- Closes an arm port of a glove cabinet from the chamber side, so that pressure inside (up to 1 kPa) seats it. 240 a year, three per cabinet.
- Datum: port axis and the seat ring's chamber face, in mm.
- Seat ring: 15 thick, throat 176, two notches out to radius 96.5. Its screw heads begin at radius 109.5.
- A locking bar lies on the ring's far face. It is screwed to a spindle 10 across with a 25 mm shoulder, which passes through the cap; a 2 mm thrust washer lies under the spindle's head. Bar and spindle turn a quarter turn while the cap stands still. An O-ring 10 × 2 seals the spindle.
- Sponge seal: 4 thick, 3 wide, on a 207 circle, to be squeezed by 1.
- Opened, the cap hangs by its middle in a 32 wide slot in a 6 mm plate.
- Handled with gloves; 37 °C, damp, wiped.

The spindle sets the seal's squeeze. Its 25 mm shoulder less the washer (2), the ring (15) and a 7 mm cap leaves a gap of 1 mm. The seal sits in a groove 2 mm deep and stands 2 mm proud, so it is pressed by 1 mm.

The disc is 216 mm across. It covers the seal and stops 1.5 mm short of the ring's screw heads. A spigot of 175 mm centres it in the throat with 0.5 mm all round, and is chamfered to find its way in. Inside, the spigot is hollowed to save weight, with a thicker rib along the bottom.

The 30 mm hub ends 0.2 mm below the bar, so the bar turns freely while cap and sponge stand still and the seal isn't scrubbed. Between spigot and bar 8 mm of hub stay free, which lets the cap hang on the 6 mm plate.

ABS is milled from plate, because 240 a year don't pay for a mould. Apart from the flat back, every face is cut from the seat side.

CAD program (CadQuery, mm):

```python
"""Port cap. Z starts at its flat back and points to the seat ring, whose chamber face lies at z = 8 when the port is shut; -Y is down."""

from math import cos, radians, sin
import cadquery as cq

SEAT_T = 15
ORING_GROOVE = (4, 2.4)
CAP_R, CAP_T, RIB_R, RIB_ANGLE = 108, 7, 76, 43
SPIGOT, SPIGOT_H, SPIGOT_LEAD = (82, 87.5), 8, 1.5
CAP_GAP = 1
CAP_GROOVE = 2
CAP_SEAL_R = 103.5
CAP_BACK = SEAT_T + CAP_GAP + CAP_T
HUB_D, HUB_H, BAR_ORING_SEAT = 30, CAP_BACK - 0.2, (13.2, 2.6)  # an O-ring 10 x 2 seals the spindle
SPINDLE_D = 10


def oring_groove(radius):
    return (
        cq.Workplane("XY", origin=(0, 0, CAP_T))
        .circle(radius + ORING_GROOVE[0] / 2)
        .circle(radius - ORING_GROOVE[0] / 2)
        .extrude(-CAP_GROOVE)
    )


def cap_recess():
    """The inside of the spigot that centres the cap in the throat, with a curved rib along its bottom."""
    reach = 2 * CAP_R
    plane = cq.Workplane("XY", origin=(0, 0, CAP_T))
    wedge = (
        plane.polyline([(0, 0), *[(s * reach * sin(radians(RIB_ANGLE)), -reach * cos(radians(RIB_ANGLE))) for s in (-1, 1)]])
        .close()
        .extrude(SPIGOT_H)
    )
    return (
        plane.circle(SPIGOT[0])
        .extrude(SPIGOT_H)
        .cut(wedge)
        .union(plane.circle(RIB_R).extrude(SPIGOT_H))
        .edges("|Z")
        .edges("<Y")
        .fillet(3.5)
    )


cap = (
    cq.Workplane("XY")
    .circle(CAP_R)
    .extrude(CAP_T)
    .faces(">Z")
    .workplane()
    .circle(SPIGOT[1])
    .extrude(SPIGOT_H)
    .faces(">Z")
    .edges()
    .chamfer(SPIGOT_LEAD)
    .cut(cap_recess())
    .cut(oring_groove(CAP_SEAL_R))
)
hub = cq.Workplane("XY", origin=(0, 0, CAP_T)).circle(HUB_D / 2).extrude(HUB_H - CAP_T)

result = (
    cap.union(hub)
    .faces(">Z")
    .workplane(origin=(0, 0, HUB_H))
    .cboreHole(SPINDLE_D + 0.1, *BAR_ORING_SEAT)
)
```
